- Crosses the socket at a robot rod's end and carries a spring on each side.
- Datum: the socket's mid-plane, measured along the hole.
- Hole: 5 mm, right through, countersunk at one end to 8 mm at 12 mm from the datum. The socket's metal backs it fully to 8.5 mm either way.
- On each side a plastic spool with a 5.2 mm bore turns freely between 12.2 and 22.2 mm.
- Each spring pulls up to 73 N, square to the hole, 18 mm from the datum.
- Spools must come off for replacement with hand tools.
- Damp wiping, no coating to flake off. 1,800 a year.

Bending decides little here: 73 N at 9.5 mm beyond the metal gives 690 N mm, or 57 MPa in a 5 mm pin. Stainless 303 takes that, turns freely and needs no coating.

The pin is 50 mm long and 5.03 mm thick, so it presses into its hole. A small cone, 8 mm at its widest, seats in the countersink. It sets the depth when the pin is pressed in, so both ends stand out equally, and it ends 0.2 mm short of the spool.

A groove of 4 mm diameter near each end takes a standard E-clip just outside the spool. The clip comes off with a screwdriver while the pin stays put. The long end with the cone is turned first, the short end in a second chucking.

The model, in CadQuery:

```python
"""Spring pin."""

import cadquery as cq

LEAD_IN = 0.5
SOCKET_D = 24
PIN_D = 5
PIN_PRESS = 0.03
PIN_LENGTH = 50
PIN_CONE_D = 8
CLIP_GROOVE, CLIP_T, CLIP_AT = 4, 0.7, 22.35  # DIN 6799


def spin(profile):
    """Revolves a half section of (radius, z) about Z."""
    return cq.Workplane("XZ").polyline(profile).close().revolve(360, (0, 0), (0, 1))


def plain_pin(d, length):
    """The half section of a chamfered pin, from its middle."""
    r, end = d / 2, length / 2
    return [(0, -end), (r - LEAD_IN, -end), (r, LEAD_IN - end), (r, end - LEAD_IN), (r - LEAD_IN, end), (0, end)]


def clip_span(at):
    return at - 0.05, at + CLIP_T + 0.05


def clip_grooves(at):
    near, far = clip_span(at)
    groove = (
        cq.Workplane("XY", origin=(0, 0, near))
        .circle(CLIP_GROOVE)
        .circle(CLIP_GROOVE / 2)
        .extrude(far - near)
    )
    return groove.union(groove.mirror("XY"))


PIN_R = (PIN_D + PIN_PRESS) / 2
PIN_CONE = [(PIN_R, (SOCKET_D - PIN_CONE_D) / 2 + PIN_R), (PIN_CONE_D / 2, SOCKET_D / 2), (PIN_R, SOCKET_D / 2)]

shank = plain_pin(2 * PIN_R, PIN_LENGTH)
pin = spin([*shank[:3], *PIN_CONE, *shank[3:]]).cut(clip_grooves(CLIP_AT))

result = pin
```
